Where a quadcopter's leg meets its skid, two clamping halves hold the tubes at right angles. The halves meet in the plane of both tube axes; you design the half. Datum: the crossing of the axes.

The skid is a 10 mm carbon tube that runs through. Foam sleeves of 19 mm diameter lie on it, from 17.5 mm either side of the datum outward. The leg is a 16 mm carbon tube with 1 mm wall, which ends 12.5 mm from the datum. It has a 3.2 mm cross hole 22 mm from the datum, square to the plane of the axes, and this must set the skid's direction.

A hard landing brings 75 N, 20° off the leg's axis and square to the skid: 70 N along the leg and 26 N across the joint. Users take it apart with hand tools, and M3 is the kit's usual thread. It works in grass and dirt. We need 16,000 halves a year.

With 16,000 a year it pays to make both halves alike and from one mould. So every bolt hole ends in a hexagonal pocket of 5.7 mm, which takes either an M3 nut or a screw head.

The part is moulded in PA6-GF30 and parted on the split face, so the core forms both saddles without slides. The saddles are 9.96 and 15.96 mm, 0.04 mm under their tubes. Each half stops 0.15 mm short of the middle plane, which leaves the bolts a gap to draw on.

Two bolts stand 12.9 mm either side of the leg. The third goes 8.8 mm up, between the skid tube and the end of the leg, with about 2 mm of plastic to each. Only its hexagonal pocket comes closer, to 0.85 mm from the leg's saddle. This bolt clamps the skid close to its axis. A tapered stud enters the leg's cross hole and sets the skid's direction without a jig. It is 3 mm thick where it enters the 3.2 mm hole, so the skid can turn only about 0.7° either way before the bolts are tight, or 1.6 mm at 125 mm from the leg. A stud of 2.8 mm would let it turn about 1.4°, or 3 mm. The skid saddle is 34 mm long to steady the tube.

The part in CadQuery (millimetres):

```python
"""Tee half. x along the skid, y up the leg, z out from the split."""

import cadquery as cq

DRAFT = 1
M3_CLEAR = 3.2
NUT_POCKET = 5.7  # across the flats of the pocket; an ISO 10511 M3 nut has 5.5
GRIP = 0.04  # a clamp's bore is so much smaller than its tube
SPLIT = 0.15  # half the gap that a clamp's screws draw on
TUBE_D, THIN_TUBE_D, TUBE_WALL = 16, 10, 1
PIP_INSET = 9.5
PIP_HOLE = 3.2  # the leg's cross hole, which the stud enters with 0.1 to spare all round
TEE_STOP, TEE_H, TEE_NECK_D, TEE_BAR_D, TEE_L = 12.5, 28, 20.6, 15, 34
TEE_EAR, TEE_EAR_H, TEE_EAR_SEAT = (12.9, 23), 5.5, 3.5
TEE_BOLT, TEE_BOLT_H, TEE_BOLT_SEAT = 8.8, 8.8, 5.5


def oblong(size, radius, places):
    return cq.Sketch().push(places).rect(size[0], size[1]).reset().vertices().fillet(radius).reset()


def pip(y):
    """The stud in a saddle that locates a tube by its cross hole."""
    root = cq.Vector(0, y, TUBE_D / 2 + 0.5)
    stud = cq.Solid.makeCone(PIP_HOLE / 2 - 0.05, PIP_HOLE / 2 - 0.2, 0.5 + TUBE_WALL, root, cq.Vector(0, 0, -1))
    return cq.Workplane(obj=stud)


TEE_BOLTS = (((TEE_EAR[0], TEE_EAR[1]), TEE_EAR_SEAT), ((-TEE_EAR[0], TEE_EAR[1]), TEE_EAR_SEAT), ((0, TEE_BOLT), TEE_BOLT_SEAT))

bar, neck = TEE_BAR_D / 2, TEE_NECK_D / 2
skid_clamp = (
    cq.Workplane("XY")
    .polyline([(-TEE_L / 2, 0), (TEE_L / 2, 0), (TEE_L / 2 - 0.2, bar - 0.6), (TEE_L / 2 - 0.8, bar), (0.8 - TEE_L / 2, bar), (0.2 - TEE_L / 2, bar - 0.6)])
    .close()
    .revolve(360, (0, 0, 0), (1, 0, 0))
)
leg_clamp = (
    cq.Workplane("XY")
    .polyline([(0, 0), (bar - 0.6, 0), (neck, TEE_STOP + 2), (neck, TEE_H - 0.8), (neck - 0.5, TEE_H - 0.3), (0, TEE_H)])
    .close()
    .revolve(360, (0, 0, 0), (0, 1, 0))
)
ears = (
    cq.Workplane("XY")
    .placeSketch(oblong((2 * TEE_EAR[0] + 8.4, 8.8), 3.5, [(0, TEE_EAR[1])]))
    .extrude(TEE_EAR_H, taper=DRAFT)
)
boss = cq.Workplane("XY", origin=(0, TEE_BOLT, 0)).circle(4.5).extrude(TEE_BOLT_H, taper=DRAFT)
upper = cq.Workplane("XY", origin=(0, 0, SPLIT)).box(3 * TEE_L, 3 * TEE_L, TEE_L, centered=(True, True, False))
skid_bore = cq.Workplane("YZ").circle((THIN_TUBE_D - GRIP) / 2).extrude(TEE_L, both=True)
leg_bore = cq.Workplane("XZ", origin=(0, TEE_STOP, 0)).circle((TUBE_D - GRIP) / 2).extrude(-(TEE_H + 1 - TEE_STOP))
slots = (
    cq.Workplane("XY")
    .placeSketch(oblong((2.6, 4.4), 1, [(4.8, TEE_BOLT), (-4.8, TEE_BOLT)]))
    .extrude(4, taper=DRAFT)
)

tee = (
    skid_clamp.union(leg_clamp)
    .union(ears)
    .union(boss)
    .intersect(upper)
    .cut(skid_bore)
    .cut(leg_bore)
    .union(pip(TEE_STOP + PIP_INSET))
    .cut(slots)
)

# Each pocket takes a nut or a screw head, so both halves are alike
for (x, y), seat in TEE_BOLTS:
    pocket = (
        cq.Workplane("XY", origin=(x, y, seat))
        .transformed(rotate=(0, 0, 30 if x == 0 else 0))
        .polygon(6, NUT_POCKET, circumscribed=True)
        .extrude(5)
    )
    pin = cq.Workplane("XY", origin=(x, y, 0)).circle(M3_CLEAR / 2).extrude(seat)
    tee = tee.cut(pocket).cut(pin)

result = tee
```
